A tracked lift's centre frame is a welded steel box, and this part closes it at front and rear. Heights are from the ground, widths from the centre line.

1. Stand on the belly plate, whose top is at 289. The outer face lies flush with the frame's end.
2. Close the box against the two side plates, whose outer faces are at 400 each side, and against the deck, whose top is at 414.
3. Carry a pivot ear on each side. Its underside is at 471 and covers widths 300 to 400.
4. Leave a seat at 414 for a flat towing eye, within 150 each side.
5. Each ear's pivot, at width 490 and 55 inside the outer face, pushes up with 15 kN and, toward the centre line, inward with 41 kN.
6. Outdoors, in mud. 80 a year.

The loads come in at the two upper corners and run parallel to the part, 45 mm inside its middle plane, so a flat plate on edge is a stiff and simple answer to all but their twist. I cut it by laser from 20 mm S355 and weld it in; nothing needs folding.

It is 800 wide and 182 high at the ears. Between them the top edge drops to 414, level with the deck, so that the towing eye lies flat across both and can be welded to both. The slopes down from the ears end in 40 mm radii, because a sharp corner there would sit in the bending path.

The narrowest place is just under an ear, 100 wide. The push and the thrust bend it with about 2.5 kN m, which on 20 × 100²/6 mm³ is 75 MPa in its own plane.

The twist sets the thickness. The thrust, 45 mm off the plate's middle, turns the corner with 41 × 0.045 = 1.85 kN m. Under the ear only an open angle resists that: 100 mm of this plate, 20 thick, and 90 mm of the side plate, 12 thick. The shear is 1.85 × 10⁶ × 20/((100 × 20³ + 90 × 12³)/3) = 116 MPa, and S355 of 20 mm yields in shear at about 200. A plate of 12 mm would not do: the thrust would be 49 mm off its middle and turn the corner with 2.0 kN m, and the shear would be 2.0 × 10⁶ × 12/(198 × 12³/3) = 210 MPa, where S355 that thin yields at about 205.

The outer face stays flush with the frame's end, so the added 8 mm goes inward. I ask the designers of the side plates and the deck to make these 8 mm shorter at each end, so that they stop 20 mm inside the outer face.

The part in build123d (millimetres):

```python
"""Hull end."""

from functools import cache
from math import acos, atan2, cos, degrees, radians, sin, tan
from build123d import *

HULL_Y = 400
HULL_END_T = 20  # the thrust on the ears twists the corners, which would yield at 12
BELLY_Z = (264, 289)
DECK_Z = (406, 414)
EAR_Z = (471, 491)
FAR = 5000
PLANES = {"x": Plane.YZ, "y": Plane.XZ, "z": Plane.XY}


def polar(r, angle):
    return Vector(r * cos(radians(angle)), r * sin(radians(angle)))


def heading(v):
    return degrees(atan2(v.Y, v.X))


def outline(*nodes):
    """A face through corners (x, y), rounded corners (x, y, radius) and eyes."""
    nodes = [(*n, 0, 0)[:4] for n in nodes]
    if sum(a[0] * b[1] - b[0] * a[1] for a, b in zip(nodes, nodes[1:] + nodes[:1])) < -1e-6:
        nodes.reverse()
    sides, arcs = [], []
    for a, b in zip(nodes, nodes[1:] + nodes[:1]):
        span = Vector(b[:2]) - Vector(a[:2])
        out = polar(1, heading(span) - degrees(acos((a[3] - b[3]) / span.length)))
        sides.append([Vector(a[:2]) + out * a[3], Vector(b[:2]) + out * b[3], heading(out) + 90])
    for k, (x, y, r, wrap) in enumerate(nodes):
        before, after = sides[k - 1], sides[k]
        turn = (after[2] - before[2]) % 360 if wrap else (after[2] - before[2] + 180) % 360 - 180
        if r:
            setback = r * tan(radians(abs(turn) / 2))
            before[1], after[0] = before[1] - polar(setback, before[2]), after[0] + polar(setback, after[2])
        if r or wrap:
            arcs.append(Edge.make_tangent_arc(before[1], polar(1, before[2]), after[0]))
    face = Face(Wire([*arcs, *(Edge.make_line(a, b) for a, b, _ in sides if (a - b).length > 1e-5)]))
    return face if face.normal_at().Z > 0 else -face


def disc(d, centre=(0, 0)):
    return Face(Wire.make_circle(d / 2, Plane(tuple(centre)[:2])))


def mirrored(*nodes):
    """The nodes of an outline that is symmetric about its first coordinate's zero, from those of one half."""
    return [*nodes, *((-n[0], *n[1:]) for n in reversed(nodes) if n[0])]


def pad(axis, sketch, start, end, mode=Mode.ADD):
    """Extrudes a sketch along an axis, from start to end. Its coordinates are the two other axes, in their order."""
    plane = PLANES[axis]
    way = -plane.z_dir if axis == "y" else plane.z_dir
    extrude((plane * sketch).moved(Location(way * start)), end - start, dir=way, mode=mode)


def cut(axis, sketch, start=-FAR, end=FAR):
    pad(axis, sketch, start, end, Mode.SUBTRACT)


def holes(axis, d, centres, start=-FAR, end=FAR):
    cut(axis, Sketch([disc(d, c) for c in centres]), start, end)


def plate(axis, sketch, t, *drilled):
    """A flat piece about its middle plane; drilled: pairs of a diameter and its centres."""
    with BuildPart() as piece:
        pad(axis, sketch, -t / 2, t / 2)
        for d, centres in drilled:
            holes(axis, d, centres)
    return piece.part


@cache
def make_hull_end():
    return plate("x", outline(*mirrored((HULL_Y, BELLY_Z[1]), (HULL_Y, EAR_Z[0]), (300, EAR_Z[0]), (235, DECK_Z[1], 40))), HULL_END_T)


result = make_hull_end()
```
